A servo motor has to be joined to a strain wave reducer in a robot's elbow, coaxially, with the motor's face 16 mm behind the reducer's. The reducer has a flange Ø108 with twelve M5 holes on Ø96 and a pilot Ø68 × 4 that stands toward the motor. Its screws come from the motor's side and go on through it into the casting. The motor has a 60 mm square frame, a pilot Ø50 × 3, four M4 screws on Ø70 and a Ø14 shaft. A 14 × 24 × 6 seal must keep grease out of the motor. The opening around it is Ø115. The motor weighs 1.65 kg, and its reaction torque is about 2 N m. Grease makes the faces stick, yet the motor must come off in service. 300 a year.

The load is small; what counts is that the two pilots run true, because the motor's shaft carries the reducer's wave generator directly. A round part turned from 6061-T6 bar does that, and it is light out at the elbow.

One side has a Ø68 bore, 4.5 mm deep, for the reducer's pilot. The other has a Ø50 bore, 3.5 mm deep, for the motor's. Between them sits the seal, against a 2 mm lip. The flange is Ø112 and 6 mm thick, so the twelve M5 screws clamp adapter and reducer to the casting together. Behind it the body drops to Ø80, which leaves room for the screw heads and still holds the four M4 threads.

Two more M5 threads run right through the flange, between the clearance holes. Screws turned into them push against the reducer and lift the motor off. The motor's brake holds the forearm up, and the twelve screws hold the reducer too, so the forearm must be propped before they come out, or it drops.

CAD program (build123d, mm):

```python
"""J3 adapter."""

import math
from collections import namedtuple
from build123d import *

LEAD = 0.6  # lead-in chamfer
PITCH = {3: 0.5, 4: 0.7, 5: 0.8, 6: 1.0, 8: 1.25, 10: 1.5, 32: 1.5}
CLEAR = {3: 3.4, 4: 4.5, 5: 5.5, 6: 6.6, 8: 9, 10: 11, 16: 18}
SINK = {4: 7.5, 6: 11, 8: 14, 10: 18}  # counterbores
UP, DOWN = (Align.CENTER, Align.CENTER, Align.MIN), (Align.CENTER, Align.CENTER, Align.MAX)
Holes = namedtuple("Holes", "face points kind size d depth through sink")
Recess = namedtuple("Recess", "face d depth lead", defaults=(0,))


def behind(face, depth=0):
    """The face that looks the other way, so much further in."""
    return Plane(face.origin - face.z_dir * depth, x_dir=face.x_dir, z_dir=-face.z_dir)


def polar(radius, angle):
    return radius * math.cos(math.radians(angle)), radius * math.sin(math.radians(angle))


def circle(d, count, start=0):
    return [polar(d / 2, start + 360 * k / count) for k in range(count)]


def clearance(face, points, size, depth, sink=0):
    return Holes(face, points, "clear", size, CLEAR[size], depth, True, sink)


def tapped(face, points, size, depth, through=False):
    return Holes(face, points, "tap", size, size, depth, through, 0)


def drill_depth(holes):
    """How deep the drill's full diameter goes."""
    if holes.through:
        return holes.depth + 0.5
    return holes.depth + {"tap": 2 * PITCH.get(holes.size, 0), "ream": 1}.get(holes.kind, 0)


def drill_size(holes):
    return round({"tap": holes.size - PITCH.get(holes.size, 0), "ream": holes.d - (0.2 if holes.d < 13 else 0.5)}.get(holes.kind, holes.d), 1)


def cut(*features):
    """Holes and recesses, taken from the part that is being built."""
    for f in features:
        if isinstance(f, Recess):
            with Locations(f.face.offset(-f.depth)):
                Cylinder(f.d / 2, f.depth + 0.01, align=UP, mode=Mode.SUBTRACT)
            if f.lead:
                with Locations(f.face.offset(0.01)):
                    Cone(f.d / 2 - 0.1, f.d / 2 + f.lead + 0.01, f.lead + 0.11, align=DOWN, mode=Mode.SUBTRACT)
            continue
        with Locations(f.face.offset(0.5)), Locations(*f.points):
            Cylinder(f.d / 2, f.depth + 0.5 + 0.5 * f.through, align=DOWN, mode=Mode.SUBTRACT)
            if f.kind in ("tap", "ream") and not f.through:
                Cylinder(drill_size(f) / 2, drill_depth(f) + 0.5, align=DOWN, mode=Mode.SUBTRACT)
            if f.sink:
                Cylinder(SINK[f.size] / 2, f.sink + 0.5, align=DOWN, mode=Mode.SUBTRACT)


def broken(points):
    """A profile of (r, z) points; a third number chamfers that corner."""
    out = []
    for before, p, after in zip(points[-1:] + points[:-1], points, points[1:] + points[:1]):
        if len(p) == 2:
            out.append(p)
            continue
        for q in (before, after):
            f = p[2] / math.dist(p[:2], q[:2])
            out.append((p[0] + (q[0] - p[0]) * f, p[1] + (q[1] - p[1]) * f))
    return out


def outline(points):
    """A flat face from (u, v) corners; a third number rounds that corner."""
    with BuildSketch(mode=Mode.PRIVATE) as shape:
        with BuildLine():
            Polyline(*[p[:2] for p in points], close=True)
        make_face()
        for p in points:
            if len(p) == 3:
                fillet(shape.vertices().sort_by_distance((p[0], p[1], 0))[0], p[2])
    face = shape.face()
    return face if face.normal_at().Z > 0 else -face


def turn(profile, mode=Mode.ADD, on=Plane.XY):
    """Revolves an (r, z) profile about the z of a plane."""
    revolve(on.location * (Plane.XZ * outline(broken(profile))), Axis(on.origin, on.z_dir), mode=mode)


Servo = namedtuple("Servo", "watts torque frame pilot circle screw flange front rear length cap notch shaft shaft_length key key_length end_screw plugs plug_size plug_amps grams")
SERVO_60 = Servo(400, 1.27, 60, 50, 70, 4, 6, 69, 108, 121, 58, 20.5, 14, 30, 5, 16, 5, ((35, 69), (104, 126)), (16, 13), 10, 1650)
MOTOR_PILOT = 3
Wave = namedtuple("Wave", "size ratio rated peak d flange circle count screw body top out out_z out_circle out_count out_screw pilot ring bore grams")
WAVE_3 = Wave(25, 120, 140, 217, 108, 10, 96, 12, 5, 86, 43, 62, 48, 42, 8, 8, 68, 76, 0, 1500)  # high-torque series; rated: its largest average torque
WAVE_PILOT = 4
ADAPTER_LENGTH = 16
Adapter = namedtuple("Adapter", "wave servo d flange hub seal")
ADAPTER_3 = Adapter(WAVE_3, SERVO_60, 112, 6, 80, (14, 24, 6))
ADAPTER_JACKS = tapped(behind(Plane.XY, ADAPTER_3.flange), circle(WAVE_3.circle, 2, 90), 5, ADAPTER_3.flange, through=True)  # to press the J3 motor off its reducer


def motor_holes(servo):
    return circle(servo.circle, 4, 45)


def wave_holes(wave):
    return circle(wave.circle, wave.count, 180 / wave.count)


def adapter_profile(a):
    seal_z = MOTOR_PILOT + 0.5 - ADAPTER_LENGTH
    return [(a.wave.pilot / 2, 0, 0.5), (a.d / 2, 0, 0.4), (a.d / 2, -a.flange, 0.5), (a.hub / 2, -a.flange), (a.hub / 2, -ADAPTER_LENGTH, LEAD), (a.servo.pilot / 2, -ADAPTER_LENGTH, 0.5), (a.servo.pilot / 2, seal_z),
            (a.seal[1] / 2, seal_z, 0.5), (a.seal[1] / 2, seal_z + a.seal[2]), (a.seal[1] / 2 - 2, seal_z + a.seal[2]), (a.seal[1] / 2 - 2, -WAVE_PILOT - 0.5), (a.wave.pilot / 2, -WAVE_PILOT - 0.5)]


def adapter_holes(a):
    return (clearance(behind(Plane.XY, a.flange), wave_holes(a.wave), a.wave.screw, a.flange),
            tapped(behind(Plane.XY, ADAPTER_LENGTH), motor_holes(a.servo), a.servo.screw, 1.5 * a.servo.screw + 1.5))


def make_adapter(a, *more_holes):
    """Joins a motor to its strain wave unit. The unit's face is z = 0, and the motor lies toward -z."""
    with BuildPart() as adapter:
        turn(adapter_profile(a))
        cut(*adapter_holes(a), *more_holes)
    return adapter.part


result = make_adapter(ADAPTER_3, ADAPTER_JACKS)
```
